Background: air for the electronics of a mobile X-ray unit passes through two openings in its plastic rear cover. They need one common screen.

1. Each opening is 160 wide and 70 high, with 6 mm corners. Their centres are 88 to either side of the middle.
2. The screen lies on the cover's outer face, which is flat except that it falls away by up to 0.8 along the screen's upper edge.
3. At least 9,000 mm² must stay open.
4. No finger may pass.
5. It hangs low at the back, where shoes and bed frames hit it, and is wiped with disinfectant.
6. No screw heads should show.
7. Quantity: 150 a year.

Kicks rule out thin plastic bars, so the screen is 3 mm aluminium sheet, 5052, laser-cut and painted. The laser makes any slot pattern without a tool.

Thirty-two slots, 65 x 5, stand upright in two blocks of sixteen over the openings, with bars of 5 between them. Five millimetres keep fingers out. The slots leave 32 x 320 = 10,200 mm² open, a little under half of the two openings. All of them lie within the openings' edges, so none is blocked by the cover.

Kicks also set the sheet's thickness and the slots' direction. Bars that lie along the openings in 2 mm sheet are 156 long, 5 wide and held at both ends, and 5052-H32 yields at 193 MPa, so 8 x 193 x 3.33 / 156 = 33 N at the middle of one bends it for good. An upright bar, 65 long and 3 thick, takes 8 x 193 x 7.5 / 65 = 178 N, and a shoe's toe 80 wide meets eight of them.

The plate is 370 x 90 with 8 mm corners. That leaves a border for glue of 10 above and below the openings and 17 at the ends, and a strip of 16 between them. Glue replaces screws, and its bed also fills the gap where the cover falls away at the top.

The model, in CadQuery:

```python
"""Rear grille."""

import cadquery as cq

GRILLE = (370, 90, 8)
GRILLE_SLOTS = [(y + u, 0) for y in (-88, 88) for u in range(-75, 76, 10)]  # upright, so that the bars are short and stand kicks


def make_rear_grille():
    length, width, r = GRILLE
    return (
        cq.Workplane("XY")
        .box(length, width, 3, centered=(True, True, False))
        .edges("|Z")
        .fillet(r)
        .faces(">Z")
        .workplane(origin=(0, 0, 0))
        .pushPoints(GRILLE_SLOTS)
        .slot2D(65, 5, 90)
        .cutThruAll()
    )


result = make_rear_grille()
```
